Someone who shunts a driverless truck walks beside it and rests a hand on the edge of its plastic hood. A raised pad there should give the hand a place.

- Datum: the rear one of two fixing holes in the hood; x forward along the edge. The other hole is at x 100.
- The hood is flat here and 4 mm thick. Tapping screws of 4.8 × 16 mm come up from below.
- The flat ends 38 mm outboard of the hole line. A screw head lies at x -60, its rim 39 mm inboard.
- Height: 50 to 80 mm at the rear, falling toward the front so that nothing catches a sleeve.
- A hand may lean on it with 300 N.
- Indoors, 5 to 35 °C; wiped clean.
- 200 a year, with no money for a mould.

Without a mould, a thick, rounded shape in this number is best printed. PETG is tough enough for a hand rest and stands wiping.

The pad is 234 mm long and at most 74 mm wide: 37 mm each side of the hole line, inside the flat outboard and the screw head inboard. It is 64 mm high near the rear, and slopes down to 8 mm at the front, where it also narrows to 48 mm. At the rear its end is undercut, rising 26 mm over the last 14.

It prints standing on its flat seat, which is also the face that rests on the hood, so a leaning hand presses it down and hardly loads the screws. Those pass 4 mm of hood and enter 12 mm into 4 mm pilot holes, 16 mm deep. Thick printed walls round the holes give the threads solid plastic.

CAD program (CadQuery, mm):

```python
"""Armrest. The origin lies on the seat, 50 behind the rear hole, which is the brief's datum."""

import cadquery as cq

ARMREST_HOLES = (50, 150)


def section(x, width, low, high):
    height = high - low + 6
    return (
        cq.Sketch()
        .rect(width, height)
        .vertices()
        .fillet(min(0.4 * height, 16))
        .moved(cq.Location((0, (low + high - 6) / 2, x)))
    )


rows = [(-14, 44, 34, 52), (0, 66, 8, 62), (30, 74, 0, 64), (120, 74, 0, 44), (200, 64, 0, 18), (220, 48, 0, 8)]  # x, width, underside + 6, top; what lies below the seat is cut off
pad = cq.Workplane("YZ").placeSketch(*[section(*row) for row in rows]).loft(ruled=True)
below_seat = cq.Workplane("XY").box(300, 100, 20).translate((100, 0, -10))
holes = cq.Workplane("XY").pushPoints([(x, 0) for x in ARMREST_HOLES]).circle(4 / 2).extrude(16)

result = pad.cut(below_seat).cut(holes)
```
